We need the foot of a robot arm: it ties the lowest joint to the machine and takes in the supply cable. Heights are from the mounting plane, angles from the cable side.

Below: four M8 bolts at 45° and two 8 mm pins at 90° and 270°, all on Ø170. A 2 mm cover, Ø158, lies 2 mm up inside, with four M3 screws at 20°, 110°, 200° and 290° on Ø151 and a 142 × 1.5 O-ring.

Above: the seam with the joint is at 92.7. The joint brings a Ø85.9 pilot 3 mm long, a Ø126 lip with a 15° flank for a V clamp, and a hole for a 5 mm dowel at radius 50, 0°; the dowel is pressed into the foot. The joint's Ø151 barrel turns just above, with a Ø150 side port that overhangs the foot from 13 mm above the seam, and the M8 bolts must go in past both.

At the side: a socket with an M20 × 1.5 shank, 9 mm long, at height 18, and an M4 earth screw inside. Expect 433 Nm of twist and as much tilt. We build 4,000 a year.

The part is a hollow flared bell, so I cast it in a gravity die in A356, treat it to T6 and turn it all over.

The bolts decide the outline. On Ø170 an M8 head's inner edge is at radius 78.5, which clears the turning barrel by 3 mm, so a key goes straight down once the joint is turned to take its side port away from that bolt. A Ø190 skirt leaves 5.7 mm outside each bolt hole. Above 21 mm it tapers to Ø150. Four milled pockets with floors at 22 mm seat the washers, and about 7 mm of wall remains behind them. The arm turns, so tilt comes from any side. It is worst over a diagonal, where it pulls one bolt with roughly 433,000 / 170 = 2.5 kN, which an M8 carries easily.

One pin has a round hole, the other a slot 9 mm long, so that a small error in pin distance doesn't jam the foot. The socket gets a flat spot face 91 mm from the axis and 12 mm of thread. The O-ring's groove is 1.2 deep, which squeezes the cord by 20%.

The part in FreeCAD (millimetres):

```python
"""Foot."""

import math
import FreeCAD as App
import Part
from FreeCAD import Vector

SHOULDER_HEIGHT = 180.7  # mounting plane to the axis of the arm's second joint
DOWEL_FIT = 0.02
LEAD_IN, BREAK = 0.5, 0.3
CLEAR = {3: 3.4, 4: 4.5, 5: 5.5, 6: 6.6, 8: 8.5, 10: 11}
END_WALL = 6
VEE_TIP, VEE_ANGLE, SPIGOT = 2.9, 15, 3  # clamp flanges and their pilot


class LARGE:
    d, band, port_z = 151, 13, 88
    lip, neck, pilot, throat = 126, 118, 86, 82
    dowel, dowel_r = (5, 10), 50


FOOT_D, FOOT_SKIRT, FOOT_CONE, FOOT_H = 190, 21, 80, SHOULDER_HEIGHT - LARGE.port_z
FOOT_PCD, FOOT_DOWEL, FOOT_SLOT = 170, (8, 16), 9
POCKET_Z, POCKET_R = 22, 9
FOOT_ROOM = 139
COVER_D = 158
COVER_PCD = 151
COVER_RECESS = 4
COVER_TAP = 7
COVER_SEAL, CORD, COVER_GROOVE = 142, 1.5, (2, 1.2)  # an O-ring inside the cover's screws, squeezed 20%
INLET_Z, INLET_THREAD, INLET_PITCH, INLET_FACE, INLET_SPOT, INLET_TAP = 18, 20, 1.5, 91, 28, 12
EARTH_R, EARTH_TAP = 50, 7  # earth screw under the foot's deck
ORIGIN, X_AXIS, Z_AXIS = Vector(0, 0, 0), Vector(1, 0, 0), Vector(0, 0, 1)


class Radius(float):
    """On a corner of an outline: a fillet, where a plain number is a chamfer."""


def polar(r, angle, z=0):
    return Vector(r * math.cos(math.radians(angle)), r * math.sin(math.radians(angle)), z)


def circle_of(count, start=0):
    return [start + k * 360 / count for k in range(count)]


def section(corners):
    """Half the section of a round piece, from corners (diameter, z) or (diameter, z, chamfer or Radius), ready to revolve about z."""
    points = [Vector(c[0] / 2, 0, c[1]) for c in corners]
    edges, ends = [], []
    for k, (corner, p) in enumerate(zip(corners, points)):
        if len(corner) < 3:
            ends += [p, p]
            continue
        size = corner[2]
        back = (points[k - 1] - p).normalize()
        on = (points[(k + 1) % len(points)] - p).normalize()
        if isinstance(size, Radius):
            half = back.getAngle(on) / 2
            reach = size / math.tan(half)
            start, end = p + back * reach, p + on * reach
            middle = p + (back + on).normalize() * (size / math.sin(half) - size)
            edges.append(Part.Arc(start, middle, end).toShape())
        else:
            start, end = p + back * size, p + on * size
            edges.append(Part.makeLine(start, end))
        ends += [start, end]
    edges += [Part.makeLine(ends[i - 1], ends[i]) for i in range(0, len(ends), 2)]
    return Part.Face(Part.Wire(Part.sortEdges(edges)[0]))


def holes(r, angles, d, z0, z1):
    """Cylinders to cut along z, on a circle of radius r."""
    return [Part.makeCylinder(d / 2, abs(z1 - z0), polar(r, a, min(z0, z1))) for a in angles]


def turned(corners):
    return section(corners).revolve(ORIGIN, Z_AXIS, 360)


def ring(bore, d, z0, z1):
    return [(bore, z0), (d, z0), (d, z1), (bore, z1)]


def vee_height(j, d):
    return VEE_TIP + (j.lip - d) / 2 * math.tan(math.radians(VEE_ANGLE))


def port_section(j):
    """The machined nose of a port: a clamp flange."""
    return [(j.neck, -vee_height(j, j.neck)), (j.lip, -VEE_TIP), (j.lip, 0, BREAK),
            (j.pilot, 0, LEAD_IN), (j.pilot, -SPIGOT - 1), (j.throat, -SPIGOT - 1)]


FOOT_BOLTS, FOOT_PINS, COVER_SCREWS = circle_of(4, 45), (90, 270), circle_of(4, 20)
FOOT_DECK, FOOT_PIN_DEPTH = FOOT_H - LARGE.band / 2 - END_WALL, FOOT_DOWEL[1] / 2 + 1


def foot_section():
    j = LARGE
    return [(COVER_D + 0.4, 0, BREAK), (FOOT_D, 0, LEAD_IN), (FOOT_D, FOOT_SKIRT, Radius(12)), (j.d - 1, FOOT_CONE, Radius(12)), (j.d - 1, FOOT_H - j.band / 2),
            (j.neck, FOOT_H - j.band / 2), *[(c[0], FOOT_H + c[1], *c[2:]) for c in port_section(j)],
            (j.throat, FOOT_DECK, LEAD_IN), (FOOT_ROOM - 4, FOOT_DECK, Radius(4)), (FOOT_ROOM, COVER_RECESS), (COVER_D + 0.4, COVER_RECESS)]


def pocket_corner():
    """The bolt pockets are square corners with a round back; this is x and y of their walls."""
    return FOOT_PCD / 2 * math.cos(math.radians(45)) - POCKET_R


def pin_slot(angle):
    x, r = FOOT_PCD / 2, (FOOT_DOWEL[0] + DOWEL_FIT) / 2
    s = FOOT_SLOT / 2 - r
    slot = Part.Wire([
        Part.Arc(Vector(x + s, -r, 0), Vector(x + s + r, 0, 0), Vector(x + s, r, 0)).toShape(),
        Part.makeLine(Vector(x + s, r, 0), Vector(x - s, r, 0)),
        Part.Arc(Vector(x - s, r, 0), Vector(x - s - r, 0, 0), Vector(x - s, -r, 0)).toShape(),
        Part.makeLine(Vector(x - s, -r, 0), Vector(x + s, -r, 0)),
    ])
    return Part.Face(slot).rotated(ORIGIN, Z_AXIS, angle)


wall = pocket_corner()
foot = turned(foot_section())

pocket = Part.makeBox(wall, wall, FOOT_CONE - POCKET_Z + 3, Vector(wall, wall, POCKET_Z))
back = [e for e in pocket.Edges if e.BoundBox.XMax < wall + 0.01 and e.BoundBox.YMax < wall + 0.01]
pocket = pocket.makeFillet(POCKET_R, back)
cuts = [pocket.rotated(ORIGIN, Z_AXIS, a) for a in circle_of(4)]

cuts += holes(FOOT_PCD / 2, FOOT_BOLTS, CLEAR[8], 0, POCKET_Z)
cuts += holes(FOOT_PCD / 2, FOOT_PINS[:1], FOOT_DOWEL[0] + DOWEL_FIT, 0, FOOT_PIN_DEPTH)
cuts.append(pin_slot(FOOT_PINS[1]).extrude(Vector(0, 0, FOOT_PIN_DEPTH)))
seal = COVER_SEAL + CORD
cuts.append(turned(ring(seal - COVER_GROOVE[0], seal + COVER_GROOVE[0], COVER_RECESS, COVER_RECESS + COVER_GROOVE[1])))
cuts += holes(COVER_PCD / 2, COVER_SCREWS, 3, COVER_RECESS, COVER_RECESS + COVER_TAP)
cuts += holes(EARTH_R, [60], 4, FOOT_DECK, FOOT_DECK + EARTH_TAP)

inlet = Vector(INLET_FACE, 0, INLET_Z)
cuts.append(Part.makeCylinder(INLET_SPOT / 2, 10, inlet, X_AXIS))
cuts.append(Part.makeCylinder(INLET_THREAD / 2, INLET_TAP, inlet, -X_AXIS))
cuts.append(Part.makeCylinder((INLET_THREAD - INLET_PITCH) / 2, 30, inlet, -X_AXIS))

cuts += holes(LARGE.dowel_r, [0], LARGE.dowel[0] - DOWEL_FIT, FOOT_H, FOOT_H - LARGE.dowel[1] / 2)

for piece in cuts:
    foot = foot.cut(piece)

result = foot.removeSplitter()
Part.show(result)
```
